- Runs through a robot joint's hollow rotor. It shields the wires and carries the output's angle back to an encoder.
- Datum: the tube's front end, z = 0.
- Output flange, aluminium: 15 mm bore, z = 0 to 10, with a shoulder of 12 mm bore at z = 0 that stops the tube; it must drive the tube without slip.
- Rotor: 17 mm bore, z = 10.5 to 106.5, turning at up to 3,100 rpm round the tube.
- Ball bearing, 15 × 21 × 4 mm, at z = 108.3 to 112.3.
- Encoder ring: 15.04 mm bore, to slide on, with one M2.5 set screw at z = 118.2. A fixed rubber clamp begins at z = 120.8.
- Inside: three wires in a 0.4 mm plastic sleeve, whose plugs, up to 6.8 mm across, are threaded one by one past the wires already there.
- Torque: only bearing drag.
- Yearly number: 1,200.

The rotor leaves 17 mm and the wires want all they can get, so the tube has to be thin, straight and stiff. Drawn 304 tube, 16 mm outside and 12 mm inside, needs work only at its ends. It clears the spinning rotor by 0.5 mm all round.

Both ends are turned to about 15 mm, which leaves a 1.5 mm wall. The front is 0.04 mm over size and pressed 10 mm deep into the flange; that drives the tube without a key and holds it square. The rear is only 0.01 mm over, because the small bearing must go on without being harmed.

Near the rear end a flat 0.4 mm deep takes the encoder ring's set screw. It stops the ring creeping round, and keeps the screw's burr below the surface so the ring comes off again. Both outer end edges and the rear bore edge are chamfered for assembly and for the sleeve; the front bore edge stays square, against the flange's shoulder.

The model, in build123d:

```python
"""Large cable tube. The origin is the joint module's: the tube's front end, the brief's z = 0, lies at z = -68 here."""

from dataclasses import dataclass
from build123d import *

CONE_POINT = {3: (0.75, 1.5), 4: (1, 2)}  # ISO 4027, 90 degrees: across the tip, key
CAP_SCREWS = {  # ISO 4762: thread, length
    "Reducer screw": (3, 25), "Long reducer screw": (3, 30), "Output screw": (3, 20), "Plate screw": (3, 12), "Bracket screw": (3, 16),
    "Inlet screw": (2.5, 8), "Board screw": (3, 6), "Clamp screw": (2, 10), "Head screw": (2, 10),
}
LEAD_IN = 0.5
EDGE_BREAK = 0.3
PILOT = 0.01
BOND = 0.05
CAM_BOND = 0.02  # on the diameter
TUBE_PRESS = 0.04
LIGHT_PRESS = 0.01
BARREL_STEP = 0.5
BAND_STRETCH = 1.6
COUPLER_SINK = 0.3
DRAW = 0.3
HOUSING_WALL = 3
WINDOW_H = 10
WINDOW_DROP = 1
GEAR_INSET, GEAR_RIM = 4, 3  # output face inside the mouth; bolt circle inside the rim
FLEX_FLANGE = 3
SEAL_W = 4
SEAL_RING = 4
SEAL_RELIEF = 0.1
BEARING_LIP = 1.5
END_FLOAT = 0.25
TUBE_SEAT = 10
TUBE_FLAT = 0.4
TUBE_FLAT_W = 3
REAR_PLATE_T = 6
SKIRT_GAP = 0.5
TRACK_W = 3.5
SOLENOID_D = 13
LOWER_POST = 16
UPPER_POST = 10
ENCODER_PLATE_T = 4
PLATE_TOP = LOWER_POST + ENCODER_PLATE_T
BOARD_Z = PLATE_TOP + UPPER_POST
TUBE_TOP = BOARD_Z - 1.5
RING_SCREW_Z = TUBE_TOP - 1.8


@dataclass(frozen=True)
class Connector:
    """A socket and its keyed plug, from the side unless it is upright. The origin is the foot of the mouth, and the lead leaves along +x."""

    name: str
    series: str
    width: float
    depth: float
    height: float
    plug: float
    pitch: float
    blade: tuple = ()  # of a flat tab that stands on edge: long, wide
    upright: bool = False
    spare: int = 0  # empty ways, which lie to one side of the lead

    level = property(lambda c: TAB_Z if c.blade else c.height / 2)  # of the lead, above the board
    engaged = property(lambda c: c.blade[0] if c.blade else c.depth - 1.5)


ARM_MOTOR = Connector("Arm motor", "Amass MR30, 3 ways, 15 A", 11.5, 11, 5.2, 7, 3.5)
TAB_Z = 4.6


@dataclass(frozen=True)
class Drive:
    """A round drive board."""

    name: str
    r: float
    post_r: float
    notch_r: float
    branch_fan: tuple
    motor: Connector
    motor_wire: float

    @property
    def lead_r(self):
        """Leads rise past the edge at this radius."""
        return self.r + 1.3


ARM_DRIVE = Drive("Arm drive board", 37, 33, 36.5, (35, 0, -55), ARM_MOTOR, 1.6)
FOUR_SCREWS = (45, 135, 225, 315)


@dataclass(frozen=True)
class Size:
    """A joint module. The origin is where the branch's axis (+x) crosses the joint's; the cap is at +z."""

    name: str
    d: float  # at the mouth and the branch
    mouth: float
    branch: float
    seam: float
    top: float
    wave: float
    band: float
    cap_r: float
    cap_angles: tuple
    collar_d: float
    collar: float
    plug_d: float
    couplers: int
    coupler: tuple  # thread, length
    gear: int
    gear_d: float
    gear_l: float
    race_l: float
    flex_d: float
    ring_d: float
    ring_l: float
    ring_pcd: float
    gear_screws: int
    gear_screw: str
    ring_screws: int
    stator_d: float
    stator_bore: float
    stack: float
    end_turns: float
    bearing: str
    journal_d: float
    bearing_d: float
    bearing_w: float
    shaft_bore: float
    clip: tuple  # groove diameter, thickness
    preload_t: float
    brake_t: float
    brake_newtons: float
    tube_stock: float
    tube_d: float
    tube_bore: float
    tube_bearing: str
    tube_bearing_d: float
    track_r: float
    drive: Drive
    motor_torque: float
    motor_peak: float
    rated: float
    peak: float

    # Radii
    r = property(lambda s: s.d / 2 + BARREL_STEP)
    room_r = property(lambda s: s.r - HOUSING_WALL)
    gear_r = property(lambda s: (s.gear_d + PILOT) / 2)
    gear_screw_r = property(lambda s: s.gear_d / 2 - GEAR_RIM)
    race_r = property(lambda s: s.ring_d / 2 + GEAR_RIM)
    pocket_r = property(lambda s: s.ring_pcd / 2 + GEAR_RIM)
    stator_r = property(lambda s: (s.stator_d + BOND) / 2)
    seal_r = property(lambda s: s.journal_d / 2 + SEAL_RING)
    journal_r = property(lambda s: (s.journal_d + LIGHT_PRESS) / 2)
    seal_track_r = property(lambda s: (s.journal_d - SEAL_RELIEF) / 2)
    bearing_r = property(lambda s: s.bearing_d / 2)
    lip_r = property(lambda s: s.journal_d / 2 + 3)
    hub_r = property(lambda s: s.bearing_d / 2 + 2.5)
    seat_r = property(lambda s: s.journal_d / 2 - 0.5)
    seat_fit_r = property(lambda s: s.seat_r - PILOT / 2)
    cam_seat_r = property(lambda s: s.seat_r - CAM_BOND / 2)
    nose_r = property(lambda s: s.journal_d / 2 - 1.5)
    body_r = property(lambda s: s.journal_d / 2 + 1.25)
    boss_r = property(lambda s: s.track_r - TRACK_W)
    clamp_screw_r = property(lambda s: (s.seat_r + s.boss_r) / 2)
    plate_screw_r = property(lambda s: s.room_r - 3.25)
    sink_r = property(lambda s: (s.plug_d - s.collar_d + CONE_POINT[s.coupler[0]][0]) / 2 + COUPLER_SINK + s.coupler[1] + DRAW)
    band_bore = property(lambda s: (s.collar_d - BAND_STRETCH) / 2)
    pin_r = property(lambda s: s.track_r + 1 + SOLENOID_D / 2)
    head_r = property(lambda s: s.boss_r + 0.8)

    # Heights
    output_z = property(lambda s: GEAR_INSET - s.mouth)
    gear_z = property(lambda s: s.output_z + s.gear_l)
    gear_tap = property(lambda s: CAP_SCREWS[s.gear_screw][1] - s.race_l - FLEX_FLANGE + 2)
    front_z = property(lambda s: s.gear_z + SEAL_W + BEARING_LIP)
    stack_z = property(lambda s: s.front_z + s.bearing_w + 1.5)
    stack_top = property(lambda s: s.stack_z + s.stack)
    skirt_z = property(lambda s: s.stack_top + SKIRT_GAP)
    rear_z = property(lambda s: s.stack_top + 2)
    spring_z = property(lambda s: s.rear_z + s.bearing_w + s.preload_t + END_FLOAT)
    seat_z = property(lambda s: s.stack_top + s.end_turns + 1)
    deck = property(lambda s: s.seat_z + REAR_PLATE_T)
    window_z = property(lambda s: s.deck - WINDOW_DROP + WINDOW_H / 2)
    coupling_z = property(lambda s: -s.mouth - s.band)
    tube_z = property(lambda s: s.output_z - SEAL_W - TUBE_SEAT)


LARGE = Size(
    "Large", d=97, mouth=58, branch=60, seam=39, top=68, wave=31, band=9, cap_r=41.5, cap_angles=FOUR_SCREWS,
    collar_d=87, collar=7, plug_d=80, couplers=12, coupler=(4, 5),
    gear=20, gear_d=90, gear_l=28.5, race_l=17, flex_d=51, ring_d=70, ring_l=7.5, ring_pcd=62, gear_screws=12, gear_screw="Long reducer screw", ring_screws=16,
    stator_d=78, stator_bore=50, stack=23, end_turns=5, motor_torque=1, motor_peak=1.5, rated=64, peak=100,
    bearing="6805", journal_d=25, bearing_d=37, bearing_w=7, shaft_bore=17, clip=(22.9, 1.2), preload_t=0.5, brake_t=0.4, brake_newtons=59,
    tube_stock=16, tube_d=15, tube_bore=12, tube_bearing="F6702", tube_bearing_d=21, track_r=21, drive=ARM_DRIVE)


def section(*corners):
    """A half section about z, from corners (r, z), (r, z, chamfer, size) or (r, z, fillet, radius)."""
    with BuildSketch(Plane.XZ) as half:
        Polygon(*[corner[:2] for corner in corners], align=None)
        for r, z, finish, size in (corner for corner in corners if corner[2:]):
            finish(half.vertices().sort_by_distance((r, z, 0))[0], size)
    return half.sketch


def led(r, z, size=LEAD_IN):
    """A corner with a lead-in."""
    return r, z, chamfer, size


def cable_tube_section(s):
    """Shields the harness from the rotor, and carries the output angle back to the encoder."""
    bore, stock, seat, journal = s.tube_bore / 2, s.tube_stock / 2, (s.tube_d + TUBE_PRESS) / 2, (s.tube_d + LIGHT_PRESS) / 2
    seat_top, journal_z, end = s.output_z - SEAL_W + 1, s.deck + LOWER_POST - 2, s.deck + TUBE_TOP
    return section(
        (bore, s.tube_z), led(seat, s.tube_z, EDGE_BREAK), (seat, seat_top), (stock, seat_top + 1), (stock, journal_z - 1), (journal, journal_z),
        led(journal, end, EDGE_BREAK), led(bore, end, EDGE_BREAK))


s = LARGE

with BuildPart() as tube:
    revolve(cable_tube_section(s))
    with Locations((TUBE_FLAT - s.tube_d / 2, 0, s.deck + RING_SCREW_Z)):  # for the encoder ring's set screw
        Box(2, s.tube_d, TUBE_FLAT_W, align=(Align.MAX, Align.CENTER, Align.CENTER), mode=Mode.SUBTRACT)

result = tube.part
```
